- Holds a delivery robot's navigation computer above the battery, indoors. It must come out from behind, with the computer on it, after two screws.
- Datum: axle line on the floor; x rearward, z up, mm.
- Computer: 0.45 kg, 120 × 96 × 36 on a foot 146 long, four M4 screws from above on 134 × 80, centred at x = 10.
- Its plugs: two at the rear, on its face at x = 70, and five at the front, on its face at x = -50. All are pulled before it slides out.
- Side walls: inner faces at y = ±72. From each, a 4.2 mm peg stands 8 inward at x = -48, z = 189.
- Rear bulkhead: back face at x = 124. Its opening spans y = ±73 up to z = 222. Above that, M4 threads at y = ±59, z = 234.
- The battery's top passes below at up to z = 167 when it is drawn out.
- 3,000 a year.

The computer weighs next to nothing; getting it in and out is what shapes this shelf. I fold it from 2 mm galvanised sheet, which needs no paint and no tool of its own.

The floor lies at z = 176, 9 mm over the battery's path. Its sides turn up, with 1 mm of play to each wall, and each side has a slot open to the front. Pushed home, the slots slide over the pegs and carry the front end without screws. They are 4.6 high for a peg of 4.2, and flare to about 6 at the mouth, so the pegs are found blind.

At the back, two arms run out through the bulkhead's opening and turn up behind it as ears, 16 wide, each with one screw hole at z = 234. Both screws therefore face the mechanic. The middle of the shelf stops short of the bulkhead and leaves room for the plugs. Sheet of 2 mm is too thin for M4 threads, so the computer's holes take clinch nuts.

The part in CadQuery (millimetres):

```python
"""Computer shelf. Its origin, under the middle of the computer, lies at x = 10, z = 176 from the brief's datum."""

import cadquery as cq

CLEAR = {2: 2.4, 3: 3.4, 4: 4.5, 5: 5.5, 6: 6.6}  # ISO 273 clearance holes
NUT_HOLE = {4: 5.4, 5: 6.4}  # for self-clinching nuts
SHEET = 2
BEND_R = 2  # inside radius of its bends
WALL_X = (-102, 122)
WALL_Y = 72
WALL_MID = sum(WALL_X) / 2
SHELF_L = 150
SHELF_PEG = 58
SHELF_PLAY = 1
SHELF_Z = 176
SHELF_EAR = (59, 234)  # y and z of the screws that hold the shelf to the back of the rear bulkhead
COMPUTER = (120, 96, 36)


def both_flanks(half):
    """An outline from its half at +y."""
    return half + [(p[0], -p[1]) for p in half[::-1]]


def flange(plane, edge, width, length):
    """A bend and a flange with a flat of that length, off the sheet's edge at that distance along the plane's x."""
    return (
        plane.moveTo(edge - 1, 0)
        .lineTo(edge, 0)
        .tangentArcPoint((BEND_R + SHEET, BEND_R + SHEET))
        .line(0, length)
        .line(-SHEET, 0)
        .line(0, -length)
        .tangentArcPoint((-BEND_R, -BEND_R))
        .line(-1, 0)
        .close()
        .extrude(width)
    )


x, y, back = SHELF_L / 2, WALL_Y - SHELF_PLAY - 2 * SHEET, WALL_X[1] - WALL_MID
inner = 2 * SHELF_EAR[0] - y

shelf = (
    cq.Workplane("XY")
    .polyline(both_flanks([(-x, y), (back, y), (back, inner), (x, inner)]))
    .close()
    .extrude(SHEET)
    .edges("|Z exc (<X or >X)")
    .fillet(8)
)

side = flange(cq.Workplane("YZ", origin=(-x, 0, 0)), y, back - 8 + x, 18)
side = side.edges(">Z and |Y").fillet(3)
ear = flange(cq.Workplane("XZ", origin=(0, y, 0)), back, y - inner, SHELF_EAR[1] - SHELF_Z + 4)
ear = ear.edges(">Z and |X").fillet(3)
for part in (side, ear):
    shelf = shelf.union(part).union(part.mirror("XZ"))

# it slides onto the walls' pegs
slot = (
    cq.Workplane("XZ", origin=(0, 0, 13))
    .polyline(both_flanks([(-x - 1, 3.3), (3 - x, 2.3), (3 - SHELF_PEG, 2.3)]))
    .close()
    .extrude(WALL_Y, both=True)
    .edges("|Y and >X")
    .fillet(2)
)
computer_screws = (
    cq.Workplane("XY")
    .rarray(COMPUTER[0] + 14, 80, 2, 2)
    .circle(NUT_HOLE[4] / 2)
    .extrude(SHEET)
)
shelf_screws = (
    cq.Workplane("YZ", origin=(back, 0, 0))
    .pushPoints([(s * SHELF_EAR[0], SHELF_EAR[1] - SHELF_Z) for s in (1, -1)])
    .circle(CLEAR[4] / 2)
    .extrude(2 * SHEET)
)
shelf = shelf.cut(slot).cut(computer_screws).cut(shelf_screws)

result = shelf
```
